In a 2000 A circuit breaker, four sprung contact fingers close together on the end of a copper bar, and this part is the surface they meet. The bar's end face is 20 mm high. Measured from the face's mid-height, the finger tips reach 6 mm up and 6 mm down when closed; they are 8 mm wide at 8.6 mm pitch. The set carries 1000 A without end and 27.5 kA for one second, and must not weld shut. Other contacts take the arc. The tips meet it with a slight rocking wipe, in air that may be dusty and warm. How far the surface stands out from the bar is open. Six go into each breaker, 24,000 a year.

Bare copper would oxidise and heat up under a contact that stays closed for months, and it welds easily under a fault. Silver with nickel keeps a low resistance and resists welding. Since the arc burns elsewhere, the harder and less conductive tungsten grades are not needed.

The four tips span 3 x 8.6 + 8 = 33.8 mm. One pad 35.4 mm wide serves all four with 0.8 mm over at each end, and means one brazed joint in place of four. It is 16 mm high: 2 mm beyond the tips above and below for their wipe, and 2 mm inside the bar's edges, which leaves a ledge for the braze. It is 3 mm thick.

A plain block with no holes or steps presses from powder along its thickness and needs no machining after sintering.

The model, in FreeCAD:

```python
"""Fixed pad."""

import FreeCAD as App
import Part
from FreeCAD import Vector

TIP_T = 3
FINGER_PITCH = 8.6

width = 4 * FINGER_PITCH + 1
low = -8
high = 8

result = Part.makeBox(width, TIP_T, high - low, Vector(-width / 2, 0, low))
Part.show(result)
```
